- Fixed foot of a hanging six-axis welding arm. Datum: centre of its mounting face, z toward the arm.
- Carriage: four M16 threads on a 272 mm square. 10 mm pins at (165, 85) and (−85, −165), the second with a collar 13 × 2 mm.
- Reducer output, bolted here: 160 mm across, face at z 126, eight M10 threads on a 125 mm circle. Its case turns round it, 182 mm across from z 136 up and 222 mm from z 170 up.
- The turret, 336 mm across, turns from z 193 up. Its padded pin, 28 mm thick, circles at radius 136, z 152 to 192, and stands at 157.5° in mid-range. Stop it just past ±170°.
- A 45 mm cable sleeve turns in the centre and needs a grease seal.
- Connector plate: at x −208, z 56; opening 104 × 56 mm, screws on 126 × 76 mm.
- Harness clamp, inside the foot: M8 stem, pointing toward the arm, at (−120, 0).
- Load: 1.6 kN hanging, 2 kN·m tilting at peak.
- 30 a year, tooling under €5,000.

Drum, flange, cable room and stop in one piece call for a casting. At this volume that means sand, with one core. Ductile iron is stiff, and tough enough for a blow on the stop.

The foot is 355 mm square and 22 mm thick under the bolt heads, with a rib on each side of every bolt. Tilting toward a corner is worst: one bolt takes 2,000 / 0.385 = 5.2 kN, plus 0.4 kN of weight. That is 36 MPa in an M16.

A 16 mm deck takes the reducer's screws and, in its centre, a 45 × 55 × 6 mm seal. The drum rises round the reducer to z 190, 3 mm short of the turret, with walls of about 8 to 12 mm.

The stop is a cast lug, 18 mm wide, opposite the pin's middle position. It meets the pad just short of 171°.

Cables turn in the hollow below the deck and leave through the port. The mounting face is machined as the datum, and one pin hole has a recess for the collar.

The model, in FreeCAD:

```python
"""Base."""

import math

import FreeCAD as App
import Part
from FreeCAD import Vector

PITCH = {3: 0.5, 4: 0.7, 5: 0.8, 6: 1, 8: 1.25, 10: 1.5, 12: 1.75, 16: 2, 20: 2.5}
TAP_DRILL = {3: 2.5, 4: 3.3, 5: 4.2, 6: 5, 8: 6.8, 10: 8.5, 12: 10.2, 16: 14}
CLEARANCE = {3: 3.4, 4: 4.5, 5: 5.5, 6: 6.6, 8: 9, 10: 11, 12: 13.5, 16: 17.5, 20: 24}
HEAD = {3: 5.5, 4: 7, 5: 8.5, 6: 10, 8: 13, 10: 16, 12: 18, 16: 24, 20: 30}
SEAL = (45, 55, 6)
LEAD_IN = 0.5
STOCK = 3
DOWEL = (10, 30)
COLLAR_RECESS = (14, 2.5)
J1_HUB, J1_OUT, J1_HUB_PCD, J1_HUB_SCREW, J1_HUB_COUNT = 160, 67, 125, 10, 8
BASE_W, BASE_FLANGE, BASE_BOLT_PITCH, BASE_H, BASE_R = 355, 22, 272, 190, 168
BASE_DOWELS = [(165, 85), (-85, -165)]
TURRET_Z = 193
J1_MOTOR_ANGLE = 157.5
BASE_SEAT, BASE_UNDER = TURRET_Z - J1_OUT, 110
PORT_X, PORT_Z, PORT, PORT_PITCH = -208, 56, (104, 56), (126, 76)
J1_STOP_R = 136
MASTERING_D, MASTERING_DEPTH = 4, 6  # a reamed hole on each side of a joint; a gauge with two pins enters both at its zero
SIDES = {"-X": Vector(-1, 0, 0), "+Z": Vector(0, 0, 1), "-Z": Vector(0, 0, -1)}
CENTRE = [(0, 0)]
ORIGIN, UP = Vector(0, 0, 0), Vector(0, 0, 1)
DRAFT = math.tan(math.radians(2))


def polar(radius, angle):
    return radius * math.cos(math.radians(angle)), radius * math.sin(math.radians(angle))


def circle(pcd, count, turn=0):
    """A bolt circle: count holes that straddle the axes."""
    return [polar(pcd / 2, 360 * (k + 0.5) / count + turn) for k in range(count)]


def grid(du, dv, at=(0, 0)):
    return [(at[0] + i * du / 2, at[1] + k * dv / 2) for i in (-1, 1) for k in (-1, 1)]


def spot(side, level, point):
    """The point on side at level; point gives the other two coordinates in the order x, y, z."""
    if side == "-X":
        return Vector(level, point[0], point[1])
    return Vector(point[0], point[1], level)


def rounded(points, radii):
    """A closed wire through points, each corner rounded to its radius (0 leaves it sharp)."""
    corners = []
    for k, (p, r) in enumerate(zip(points, radii)):
        if r == 0:
            corners.append((p,))
            continue
        u = (points[k - 1] - p).normalize()
        v = (points[(k + 1) % len(points)] - p).normalize()
        half = u.getAngle(v) / 2
        reach = r / math.tan(half)
        middle = p + (u + v).normalize() * (r / math.sin(half) - r)
        corners.append((p + u * reach, middle, p + v * reach))
    edges = []
    for k, corner in enumerate(corners):
        edges.append(Part.LineSegment(corners[k - 1][-1], corner[0]).toShape())
        if len(corner) == 3:
            edges.append(Part.Arc(*corner).toShape())
    return Part.Wire(edges)


def rectangle(x, y, z, length, width, r):
    """A rounded rectangle centred on (x, y) at height z."""
    a, b = length / 2, width / 2
    return rounded([Vector(x - a, y - b, z), Vector(x + a, y - b, z), Vector(x + a, y + b, z), Vector(x - a, y + b, z)], [r] * 4)


def drafted(x, y, z, length, width, r, height):
    """A rounded block from z over height, narrowing with 2 degrees of draft."""
    inset = abs(height) * DRAFT
    return Part.makeLoft([rectangle(x, y, z, length, width, r),
                          rectangle(x, y, z + height, length - 2 * inset, width - 2 * inset, r - inset)], True, True)


def edges_at(shape, z):
    return [e for e in shape.Edges if abs(e.CenterOfMass.z - z) < 0.01]


def turned(profile, radii=None):
    """A profile (r, z) revolved about z."""
    wire = rounded([Vector(r, 0, z) for r, z in profile], radii or [0] * len(profile))
    return Part.Face(wire).revolve(ORIGIN, UP, 360)


def holes(side, level, points, screw, depth):
    return "hole", side, level, points, CLEARANCE[screw], depth


def machine(part, kind, side, level, points, d, depth, above=0):
    """Takes a machined feature from the part. A face or pocket is the outline round its points; a bore, seat (a fitting
    bore with a lead-in), hole, sink (counterbore), ream or tap, the last two also blind, stands at each point. Each but a seat clears `above` over its level too."""
    normal = SIDES[side]
    r = d / 2
    if kind in ("face", "pocket"):
        us, vs = zip(*points)
        u0, u1, v0, v1 = min(us) - r, max(us) + r, min(vs) - r, max(vs) + r
        corners = [spot(side, level, p) - normal * depth for p in ((u0, v0), (u1, v0), (u1, v1), (u0, v1))]
        return part.cut(Part.Face(rounded(corners, [r] * 4)).extrude(normal * (depth + above)))
    profile = [(r, above), (r, -depth)]
    if kind == "seat":
        profile = [(r + LEAD_IN, 0), (r, -LEAD_IN), (r, -depth)]
    elif kind == "blind tap":
        profile += [(TAP_DRILL[d] / 2, -depth), (TAP_DRILL[d] / 2, -depth - 2 * PITCH[d])]
    drill_point = 0.3 * d if kind == "blind ream" else 0
    tool = turned([(0, profile[0][1]), *profile, (0, profile[-1][1] - drill_point)])
    turn = App.Rotation(UP, normal)
    return part.cut([tool.transformed(App.Placement(spot(side, level, p), turn).toMatrix()) for p in points])


BASE_BOLTS = grid(BASE_BOLT_PITCH, BASE_BOLT_PITCH)
BASE_CLIP = (-120, 0)
PORT_SCREWS = grid(*PORT_PITCH, at=(0, PORT_Z))


def mastering(side, level, point):
    return "blind ream", side, level, [point], MASTERING_D, MASTERING_DEPTH, 1


def base_outer():
    plate = drafted(0, 0, -STOCK, BASE_W, BASE_W, 40, BASE_FLANGE + STOCK + 2)
    plate = plate.makeFillet(3, edges_at(plate, BASE_FLANGE + 2))
    profile = [(0, 5), (BASE_R + 8, 5), (BASE_R + 7, BASE_FLANGE + 1), (BASE_R + 3, BASE_FLANGE + 5), (BASE_R - 1, BASE_H + STOCK), (BASE_R - 9, BASE_H + STOCK),
               (BASE_R - 12, BASE_SEAT), (92, BASE_SEAT), (88, BASE_SEAT + 7), (0, BASE_SEAT + 7)]
    drum = turned(profile, [5 if BASE_FLANGE + 5 <= z <= BASE_SEAT else 0 for _, z in profile])
    # one on each side of a bolt
    rib = Part.makeLoft([rectangle(BASE_R - 5 + (reach + 5) / 2, 0, z, reach + 5, width, 3)
                         for z, reach, width in ((BASE_FLANGE, 40, 13), (BASE_UNDER + 15, 3, 7))], True, False)
    ribs = [rib.rotated(ORIGIN, UP, bolt + side) for bolt in range(45, 360, 90) for side in (-10, 10)]
    # the lug that stops J1 just past its range
    lug = drafted(J1_STOP_R + 6, 0, BASE_SEAT - 1, 44, 18, 6, BASE_H - BASE_SEAT)
    lug = lug.rotated(ORIGIN, UP, J1_MOTOR_ANGLE + 180)
    port = drafted(PORT_X + 32, 0, -STOCK, 76, 166, 8, 2 * PORT_Z + STOCK)
    port = port.makeFillet(5, edges_at(port, 2 * PORT_Z))
    part = plate.fuse(drum).removeSplitter()
    part = part.fuse(ribs).removeSplitter()
    part = part.fuse(lug).removeSplitter()
    return part.fuse(port).removeSplitter()


def base_core():
    """The room under the deck, with four ribs"""
    profile = [(0, -30), (BASE_R - 6, -30), (BASE_R - 5, -STOCK), (BASE_R - 7, BASE_UNDER + 3), (84, BASE_UNDER + 3), (80, BASE_UNDER - STOCK), (0, BASE_UNDER - STOCK)]
    room = turned(profile, [5 if z == BASE_UNDER + 3 else 0 for _, z in profile])
    corners = [Vector(90, -4, BASE_UNDER + 5), Vector(BASE_R, -4, 40), Vector(BASE_R, -4, BASE_UNDER + 5)]
    rib = Part.Face(Part.makePolygon(corners + corners[:1])).extrude(Vector(0, 8, 0))
    room = room.cut([rib.rotated(ORIGIN, UP, angle) for angle in range(45, 360, 90)])
    boss = Part.makeCone(21 + 60 * DRAFT, 21, 60, Vector(0, 0, 100))
    part = room.fuse(boss)
    for height in (2 * PORT_Z - 8, STOCK - 30):
        part = part.fuse(drafted(PORT_X + 57, 0, -STOCK, 80, 144, 10, height))
    return part.removeSplitter()


BASE_FIXTURE = ("tap", "+Z", BASE_SEAT, circle(-2 * BASE_CLIP[0], 4, turn=45), 8, BASE_SEAT - BASE_UNDER)
BASE_CUTS = [
    ("face", "-Z", 0, grid(BASE_W + 40, BASE_W, at=(-20, 0)), 20, 0, 2 * STOCK),
    ("bore", "-Z", BASE_UNDER, CENTRE, 150, 0, STOCK + 1),
    ("ream", "-Z", 0, BASE_DOWELS, DOWEL[0], BASE_FLANGE + 2),
    ("sink", "-Z", 0, BASE_DOWELS[1:], *COLLAR_RECESS),
    ("bore", "+Z", BASE_H, CENTRE, 2 * BASE_R + 4, 0, STOCK),
    ("bore", "+Z", BASE_SEAT + 4, CENTRE, 186, 0, STOCK),
    ("seat", "+Z", BASE_SEAT + 4, CENTRE, J1_HUB, 4),
    ("seat", "+Z", BASE_SEAT, CENTRE, SEAL[1], SEAL[2]),
    ("bore", "+Z", BASE_SEAT - SEAL[2], CENTRE, SEAL[1] - 4, 11),
    ("sink", "+Z", BASE_FLANGE + 2, BASE_BOLTS, HEAD[16] + 2, 2),
    holes("+Z", BASE_SEAT, circle(J1_HUB_PCD, J1_HUB_COUNT), J1_HUB_SCREW, BASE_SEAT - BASE_UNDER),
    holes("-Z", 0, BASE_BOLTS, 16, BASE_FLANGE + 2),
    ("face", "-X", PORT_X, grid(156, 104, at=(0, PORT_Z)), 20, 0, 6),
    ("pocket", "-X", PORT_X, grid(PORT[0] - 24, PORT[1] - 24, at=(0, PORT_Z)), 24, 24),
    ("blind tap", "-X", PORT_X, PORT_SCREWS, 5, 11)]
BASE_MARKS = [mastering("-X", -BASE_R, (0, 170))]

part = base_outer().cut(base_core())
for cut in [BASE_FIXTURE, *BASE_CUTS, *BASE_MARKS]:
    part = machine(part, *cut)

result = part.removeSplitter()
Part.show(result)
```
